- Needed: 350,000 a year, for a toy robot's snap-together frame, arms and antenna.
- It ties two connectors whose hubs are 53.03 mm apart. Measured from either hub, the socket's floor is at 6.15 mm; a pocket 3.9 mm wide follows; two round locking ribs of 0.88 mm radius stand 2.5 mm apart at 8.0 mm; jaws from 9.05 to 11.3 mm close to a 3.6 mm round.
- The rod is pressed in sideways by a child and must not slide out lengthwise.
- Loose sleeves with a 3.9 mm bore and connector eyes of 4.0 mm are threaded over it.
- Worst load: 16 N end to end, when a child leans on the robot.

The sleeves' 3.9 mm bore sets the diameter at 3.8 mm. Length follows from the sockets: 40.63 mm leaves 0.05 mm at each floor. Each end has a 0.9 mm flange and then a round groove 1.8 mm long, down to 2.4 mm, where the locking ribs sit and stop it sliding out.

I mould it in acetal, lying down and parted lengthwise. Four flutes leave a cross of 1.4 mm ribs, which cools faster than a solid bar and sinks less. They start 5.2 mm from each end, just past the jaws, so the jaws grip a full round. The gate, a 0.7 mm pin gate, sits in a flute near one end, on the side of a rib and 1.1 mm from the rod's middle plane: a stub up to 0.4 mm high stays below the round there and clears the sleeves. On the end face it would foul the socket's floor, only 0.05 mm away. The cross still has a second moment of area of about 6.5 mm⁴: over 53 mm it would buckle near 60 N, against 16 N.

The model, in FreeCAD:

```python
"""Long rod, along z. One end is at z = 0, which lies 6.2 mm from that connector's hub."""

import math

import FreeCAD as App
import Part
from FreeCAD import Vector

GRID = 37.5  # hub to hub
DIAGONAL = GRID * math.sqrt(2)
END_PLAY = 0.05  # rod end to socket floor


class SMALL:
    rod = 3.8
    neck = 2.4
    flange = 0.9
    groove = 1.8
    plain = 5.2
    rib = 1.4
    edge = 0.2
    floor = 6.15


SEAT = SMALL.floor + END_PLAY  # hub to the end of a small rod
LONG_ROD = DIAGONAL - 2 * SEAT


def turned_rod(foot, head, length):
    """Rod blank along z: a flanged, necked end of size foot and an end of size head."""
    r, z = foot.rod / 2, foot.flange
    top, z_top = head.rod / 2, length - head.flange

    foot_end = Part.makePolygon([
        Vector(0, 0, length),
        Vector(0, 0, 0),
        Vector(r - foot.edge, 0, 0),
        Vector(r, 0, foot.edge),
        Vector(r, 0, z),
    ])
    foot_groove = Part.Arc(
        Vector(r, 0, z),
        Vector(foot.neck / 2, 0, z + foot.groove / 2),
        Vector(r, 0, z + foot.groove),
    ).toShape()
    shank = Part.LineSegment(
        Vector(r, 0, z + foot.groove),
        Vector(top, 0, z_top - head.groove),
    ).toShape()
    head_groove = Part.Arc(
        Vector(top, 0, z_top - head.groove),
        Vector(head.neck / 2, 0, z_top - head.groove / 2),
        Vector(top, 0, z_top),
    ).toShape()
    head_end = Part.makePolygon([
        Vector(top, 0, z_top),
        Vector(top, 0, length - head.edge),
        Vector(top - head.edge, 0, length),
        Vector(0, 0, length),
    ])

    profile = Part.Wire(foot_end.Edges + [foot_groove, shank, head_groove] + head_end.Edges)
    return Part.Face(profile).revolve(Vector(0, 0, 0), Vector(0, 0, 1), 360)


def flutes(size, start, end):
    """The four flutes that leave a cross of ribs."""
    near, far = size.rib / 2, -size.rib / 2 - size.rod
    return [
        Part.makeBox(size.rod, size.rod, end - start, Vector(x, y, start))
        for x in (far, near)
        for y in (far, near)
    ]


length = LONG_ROD

rod = turned_rod(SMALL, SMALL, length)
rod = rod.cut(flutes(SMALL, SMALL.plain, length - SMALL.plain))

result = rod
Part.show(result)
```
